- The outer length of a spraying drone's folding boom, carrying one nozzle at its tip.
- Inner end: sits against the floor of a clamp with a 20.1 mm bore, 35 mm deep. Measure from this floor.
- Nozzle holder: a split clamp for 20 mm tube, 22 mm wide, centred at 332 mm. It needs support over its full width.
- An 8 mm hose is tied alongside.
- Load: the nozzle set weighs about 75 g; shaking reaches 5 g, or some 1.5 N m at the clamp.
- Every gram here is swung and shaken, and the frame is already heavy.
- Spray and fertiliser run over it all day. Hired units hit things, so it should be cheap to replace.
- 800 a year.

The clamps fix the outside at 20 mm, and at that size strength is no problem. With a 1 mm wall the section modulus is 270 mm³, so 1.5 N m gives under 6 MPa. Weight and corrosion decide.

Rolled phenolic laminate tube comes to about 28 g. An aluminium tube with a thinner 0.8 mm wall would weigh about 46 g and need anodising. The laminate doesn't corrode in fertiliser.

The length is 343 mm: 332 mm to the nozzle plus half of its 22 mm clamp, so the holder is supported right to its edge and no tube sticks out to snag the crop.

There are no holes. Both clamps grip by friction, so a broken boom is replaced by sawing a new length from tube ground to 20 mm. The price is that the nozzle's angle must be set by eye.

CAD program (FreeCAD, mm):

```python
"""Outer boom."""

import FreeCAD as App
import Part
from FreeCAD import Vector

SMALL_D = 20
BOOM_WALL = 1
MID_AT = 390
NOZZLES_AT = (182, 725)
BOOM_FLOOR = 3
CLAMP_W = 22
OUTER_BOOM = NOZZLES_AT[1] + CLAMP_W / 2 - MID_AT - BOOM_FLOOR
X = Vector(1, 0, 0)


def rod(at, along, d, length):
    return Part.makeCylinder(d / 2, length, at, along)


d = SMALL_D
wall = BOOM_WALL
length = OUTER_BOOM

tube = rod(Vector(0, 0, 0), X, d, length)
tube = tube.cut(rod(Vector(0, 0, 0), X, d - 2 * wall, length))

result = tube
Part.show(result)
```
